The sloping head of a delivery robot is a painted ABS channel with a 3.5 mm wall, and its upper end is open. Square to its length the channel is 47 mm deep, with a flat of 238 mm and 50 mm corners that turn through 80 degrees, but the end is cut 31.8 degrees off square, so the opening is about 338 mm wide and 55 mm high. The part closes this opening and must line up with the skin by itself; a screen bracket inside reaches 102 mm to each side of the middle. A 3 mm liner closes the channel's underside and is in place before the part; its inner face lies 43.5 mm deep and ends 2.3 mm short of the cut. People will take hold of this edge, it is seen from close by, and 200 a year are needed.

An oblique cut through round corners gives an outline that is awkward to machine, and a printed part needs no mould. The cap is sintered from nylon powder, sanded, and painted together with the shell so that the colours match.

It is a plate 5 mm thick with exactly the shell's outline. The outer edges are rounded by 4 mm, as hands will grip them. Fingers close round the lowest edge too, and a sharp one would press into them, so it is rounded by 1 mm. At both ends this rounding runs on to the joint and takes 0.5 mm off the corner, so the shell's two corners are sanded to match before painting.

Two lips reach 4 mm into the shell's corners, with 0.3 mm of play to the wall. They place the cap sideways and keep it from sitting high while the adhesive sets, and add bonding area. But the shell is open below, and only the liner can keep the cap from slipping down. So the lips reach 44.4 mm deep at the joint, and their undersides, square to the plate, pass 0.3 mm above the liner's end; at 42.5 mm the cap could slip 2.6 mm. The undersides stay free of adhesive, so that the liner can still come off. The lips begin 122 mm from the middle, which leaves 20 mm to the screen bracket on each side.

There are no screws, so nothing shows from outside. The price is that a broken cap has to be cut off.

The part in CadQuery (millimetres):

```python
"""Head cap. Closes the head's end; y = HEAD_END is the joint, and two lips reach into the shell's corners.
The origin lies far below, at the foot of the tower that bends back into the head; z runs up the tower, and x = 0 is the middle."""

import math
import cadquery as cq


def sin(degrees):
    return math.sin(math.radians(degrees))


def cos(degrees):
    return math.cos(math.radians(degrees))


def tan(degrees):
    return math.tan(math.radians(degrees))


UPRIGHT = (40, 20)
LEAN = 3.8
HEAD_SLOPE = 28
TOWER_RUN, BEND_R, HEAD_RUN = 705, 190, 193
BEND = 90 - HEAD_SLOPE - LEAN
HEAD_S = TOWER_RUN + math.radians(BEND) * BEND_R
DEPTH, WALL, FLANK = 47, 3.5, 80  # the corners turn through FLANK degrees
HEAD_SECTION = (119, 50)
BLOCK = 20
UPRIGHT_BACK = WALL + BLOCK + UPRIGHT[1]
CAP_T = 5
CAP_ROUND = 4
CAP_LOW_ROUND = 1  # on the lowest edge, which fingers close round
CAP_LIP = 4
SCREEN_BRACKET_W = 204


def spine(s):
    """The tower's section plane at s: x across, y back into the shell, z onward."""
    turn = min(max(s - TOWER_RUN, 0) / BEND_R, math.radians(BEND))
    a, rest = math.degrees(turn), max(s - HEAD_S, 0)
    return cq.Plane(
        origin=(0, BEND_R * (1 - cos(a)) + rest * sin(a), min(s, TOWER_RUN) + BEND_R * sin(a) + rest * cos(a)),
        xDir=(1, 0, 0),
        normal=(0, sin(a), cos(a)),
    )


HEAD_END = spine(HEAD_S + HEAD_RUN).origin.y


def channel(plane, section, depth, wall=0):
    """The filled section of the shell: a flat, two round corners and two short flanks."""
    flat, r = section
    mid = (flat + (r - wall) * sin(FLANK / 2), r - (r - wall) * cos(FLANK / 2))
    knee = (flat + (r - wall) * sin(FLANK), r - (r - wall) * cos(FLANK))
    end = (knee[0] + (depth - knee[1]) / tan(FLANK), depth)
    return (
        cq.Workplane(plane)
        .moveTo(-flat, wall)
        .lineTo(flat, wall)
        .threePointArc(mid, knee)
        .lineTo(*end)
        .lineTo(-end[0], end[1])
        .lineTo(-knee[0], knee[1])
        .threePointArc((-mid[0], mid[1]), (-flat, wall))
        .close()
    )


# everything past the joint
beyond = cq.Workplane("XZ", origin=(0, HEAD_END, 0)).rect(1000, 4 * HEAD_S).extrude(-100)

head = channel(spine(HEAD_S), HEAD_SECTION, DEPTH).extrude(HEAD_RUN + 20).cut(beyond)
cap = cq.Workplane(obj=cq.Solid.extrudeLinear(head.faces(">Y").val(), cq.Vector(0, CAP_T, 0)))
cap = cap.faces(">Y").edges("not <Z").fillet(CAP_ROUND)
cap = cap.faces(">Y").edges("<Z").fillet(CAP_LOW_ROUND)

lips = (
    channel(spine(HEAD_S), HEAD_SECTION, UPRIGHT_BACK + 0.9, WALL + 0.3)  # they pass 0.3 above the liner's end
    .extrude(HEAD_RUN + 20)
    .cut(beyond)
)
lip_block = cq.Solid.extrudeLinear(lips.faces(">Y").val(), cq.Vector(0, -CAP_LIP, 0))
lips = lips.intersect(cq.Workplane(obj=lip_block)).cut(
    cq.Workplane("XY").box(SCREEN_BRACKET_W + 40, 4 * HEAD_END, 4 * HEAD_S)
)

result = cap.union(lips)
```
